If a robot's shoulder overruns its range at full speed, a steel dog hits this sacrificial piece, which must take 240 J. The gearbox behind it bears 2,058 N m once, and the dog may travel no more than 20 mm after first contact.

All radii are from the shoulder's axis. The piece lies in a steel block, against a wall of 80 mm inside radius and a radial end face; a 3.2 mm fillet joins the two. The dog first touches 36° from that end face. Its striking face is radial, from radius 55 to 79, and everything inside 55 belongs to its hub. Measured from the reducer's face, the dog spans 1 to 12.5 mm, and a cover lies at 14, but its rim comes down to 12.5 over the wall.

Midway along, the wall has a Ø5 hole parallel to the axis, centred on radius 81.5, so it opens inward. It runs from a floor at 0.5 mm to the wall's top at 12. One piece serves each direction: 400 a year, plus spares.

A steady crushing force does the job best, so I want a solid that yields. PA12 flows at about 70 MPa. The dog covers 19 × 11 mm = 209 mm² of the pad's end, which then starts at 14.6 kN, or 1.0 kN m at 70 mm radius. At that force 240 J would need 16 mm; as the nylon spreads, the force grows to about 21 kN, or 1.5 kN m, and 14 mm are enough. The piece is 44 mm long at mid-radius, with a section of 19.8 × 11.5 mm = 228 mm². It would fill the 25 × 14 mm between hub, wall, reducer and cover after 15 mm, so it stops the dog just before it goes solid.

It is a 36° sector from radius 60 to 79.8. The 5 mm left inside it are room to spread before it touches the dog's hub. Both outer corners are rounded to 3.2 to clear the block's fillet, so the same piece fits either side.

A Ø4.6 lug hangs in the wall's hole, whose mouth is only 4 mm wide, and keeps the pad against the wall. Glue keeps it from sliding along the hole, where the cover's rim would leave it 0.5 mm. It is printed solid from powder: the lug costs nothing extra, and no mould is needed.

CAD program (CadQuery, mm):

```python
"""J2 crush pad. y runs along the shoulder's axis, with the reducer's face at y = 85; x runs out through the pad's middle."""

import math
import cadquery as cq


def polar(r, angle):
    return (r * math.cos(math.radians(angle)), r * math.sin(math.radians(angle)))


STOP_Y = (85.5, 97)
STOP_FILLET = 3.2
PAD_PLAY = 0.2
PAD_LUG = 5
PAD_LUG_SET = 1.5

# The span is in degrees; pad and wall are radii.
pad_span = 36
pad = 60
wall = 80

thickness = STOP_Y[1] - STOP_Y[0]
outside = wall - PAD_PLAY

piece = (
    cq.Workplane("XZ", origin=(0, STOP_Y[0], 0))
    .moveTo(*polar(pad, -pad_span / 2))
    .lineTo(*polar(outside, -pad_span / 2))
    .threePointArc((outside, 0), polar(outside, pad_span / 2))
    .lineTo(*polar(pad, pad_span / 2))
    .threePointArc((pad, 0), polar(pad, -pad_span / 2))
    .close()
    .extrude(-thickness)
    .edges("|Y")
    .edges(">X")
    .fillet(STOP_FILLET)
)

lug = (
    cq.Workplane("XZ", origin=(wall + PAD_LUG_SET, STOP_Y[0], 0))
    .circle(PAD_LUG / 2 - PAD_PLAY)
    .extrude(-thickness)
)

result = piece.union(lug)
```
